- Braces the inside corner between a level spindle clamp and the upright plate behind it.
- Datum: that corner; distances forward along the clamp and up the plate.
- Clamp: flat top, M8 thread 26 mm forward.
- Upright plate: M8 screw 29 mm up.
- Both M8 screws have 16 mm washers. One is driven from above, the other from the front.
- Room: two thin level plates have their rear edges 43.5 mm forward of the corner, at heights of 10 to 12 mm and 32 to 34 mm.
- Load: a push on the spindle tries to open the corner with 6.9 N m. Movement here shows at the cutter, where 0.02 mm counts.
- Make one a year.

Strength is easy here; stiffness decides the shape. The moment puts 6.9 N m / 26 mm = 265 N on the clamp screw. A plain 6 mm angle, 41 mm wide, would see only 28 MPa, but its foot alone would bend by about 0.03 mm.

The bracket therefore has two side ribs, 3.5 mm thick, joining a 44 mm foot to a 44 mm upright leg. Corner opening loads them along their sloping edge. A 3.5 mm rib closes the top.

It is milled from one block of 6061-T6. The pocket between the ribs is 34 mm wide, open to the front and above the foot, so both washers and keys go in.

The slope also makes room. A square front at 44 mm would hit the level plates; at their height of 10 mm the ribs are 3 mm behind the edge. The side edges are rounded to 1.5 mm.

The model, in CadQuery:

```python
"""Head bracket. Its origin is in the corner between the clamp and the upright plate; forward is -Y, up is +Z."""

import cadquery as cq

CLEAR = {2: 2.4, 2.5: 2.9, 3: 3.4, 4: 4.5, 5: 5.5, 6: 6.6, 8: 9}
BRACKET_W, BRACKET_LEG, BRACKET_T, BRACKET_RIB, BRACKET_TIP, BRACKET_R, BRACKET_BOLTS = 41, 44, 6, 3.5, 10, 4.25, (26, 29)
BRACKET_BLEND, BRACKET_KNEE_R = 1.5, 3

leg, t, inner = BRACKET_LEG, BRACKET_T, BRACKET_W / 2 - BRACKET_RIB

body = (
    cq.Workplane("YZ")
    .polyline([(0, 0), (0, leg), (-BRACKET_TIP, leg), (-leg, t), (-leg, 0)])
    .close()
    .extrude(BRACKET_W / 2, both=True)
    .edges(cq.selectors.NearestToPointSelector((0, -BRACKET_TIP, leg)))
    .fillet(BRACKET_KNEE_R)
    .faces("<X or >X")
    .edges()
    .fillet(BRACKET_BLEND)
)

pocket = (
    cq.Workplane("XZ", origin=(0, -t, 0))
    .center(0, (t + leg - BRACKET_RIB) / 2)
    .rect(2 * inner, leg - BRACKET_RIB - t)
    .extrude(leg - t)
    .edges("|Y")
    .fillet(BRACKET_R)
)

base_hole = cq.Workplane("XY").center(0, -BRACKET_BOLTS[0]).circle(CLEAR[8] / 2).extrude(t)
back_hole = cq.Workplane("XZ").center(0, BRACKET_BOLTS[1]).circle(CLEAR[8] / 2).extrude(t)

result = body.cut(pocket).cut(base_hole).cut(back_hole)
```
